Please design the long side member of our delivery robot's lower frame. There are two per robot, 200 a year.

Measure from its mid-length. Cross members, 40 mm square, butt against its inner side at ±205, ±400 and ±640 mm, flush with its top and bottom. Four posts, also 40 mm square, stand on its top at ±290 and ±640 mm and carry the load deck. Small body brackets are fixed to its outer side at ±96 and ±596 mm. A ribbed plastic plug is pressed into each end.

The suspension holds the frame up through the cross members at ±400 mm. On a hard bump each post presses down with up to 1850 N: its eighth of a 500 kg payload, times three. All the neighbours but the plugs are mild steel, joined for good. The robot lives outdoors in rain and road salt.

The worst bending is over the supports at ±400 mm, where the end post overhangs by 240 mm: 1850 N × 240 mm = 444 N·m. Square tube 40 × 40 × 3 has a section modulus of about 4760 mm³, which gives 93 MPa. S235 yields at 235, so there is room for welds and knocks.

The 40 mm width also suits the neighbours: members and posts meet it face to face, so their ends need only square cuts. A folded channel would be open to twist and need closing at each post.

The length is 1320 mm, so the ends finish flush with the outer faces of the end posts. Both cuts are square and there are no holes; everything is located by the welding jig. It is sawn from stock and powder coated with the finished frame, which protects the welds too. Powder hardly reaches the bore, so the plugs, pressed in after the oven, must keep rain and salt out of it.

CAD program (CadQuery, mm):

```python
"""Main rail. It lies along z from one end at 0; the mid-length that the brief measures from is at z = 660."""

import cadquery as cq

TUBE = 40
TUBE_WALL = 3
TUBE_R = 5
FRAME_X = 640  # centre lines of the outer tubes

RAIL = 2 * FRAME_X + TUBE
length = RAIL

bore = (
    cq.Workplane("XY")
    .rect(TUBE - 2 * TUBE_WALL, TUBE - 2 * TUBE_WALL)
    .extrude(length)
    .edges("|Z")
    .fillet(TUBE_R - TUBE_WALL)
)

tube = (
    cq.Workplane("XY")
    .rect(TUBE, TUBE)
    .extrude(length)
    .edges("|Z")
    .fillet(TUBE_R)
    .cut(bore)
)

result = tube
```
